The thigh of an artificial leg is a short link between two slit steel sleeves that face each other on one axis. Each sleeve has a bore of 30.04 mm, 23.5 mm deep, which ends in a shoulder; the shoulders stand 49 mm apart, and clamp rings squeeze both sleeves onto the part. It must carry 163 N·m of bending and 50 N·m of twist, resist rain and sweat, and let the fitter turn the two sleeves against each other before clamping. The yearly need is 300.

A round tube lets the sleeves be turned to any angle before they are clamped. I take drawn 32 × 3 mm tube in 7075-T6 and turn its outside to 30 mm, +0/−0.03 mm, measured after anodising. Tube drawn to 30 mm would save the turning, but its outside varies by about 0.1 mm either way and the sleeves leave only 0.04 mm, so some pieces would not go in. It is cut to 49 mm, so that it stands on both shoulders and sits in each sleeve over the full 23.5 mm. Only 2 mm shows between the sleeves.

The section modulus is π(30⁴ − 26⁴) / (32 × 30) = 1,155 mm³, and 163 N·m gives 141 MPa. A softer alloy such as 6061 would carry that with much less in hand, and the saving on 49 mm of tube is small. The ends are faced square, with 0.3 mm chamfers inside and out so that they enter the slit sleeves without scoring them. The finished tube is clear anodised all over, 10 µm thick, and sealed, because bare 7075 pits in sweat, above all where it touches steel.

The model, in CadQuery:

```python
"""Thigh tube."""

import cadquery as cq

LEAD_IN = 0.3
TUBE_D, TUBE_BORE = 30, 26  # modular 30 mm tube system
THIGH_LENGTH = 91
TUBE_STOP = 21


def tube(length):
    return (
        cq.Workplane("XY")
        .circle(TUBE_D / 2)
        .circle(TUBE_BORE / 2)
        .extrude(length)
        .faces("|Z")
        .edges()
        .chamfer(LEAD_IN)
    )


result = tube(THIGH_LENGTH - 2 * TUBE_STOP)
```
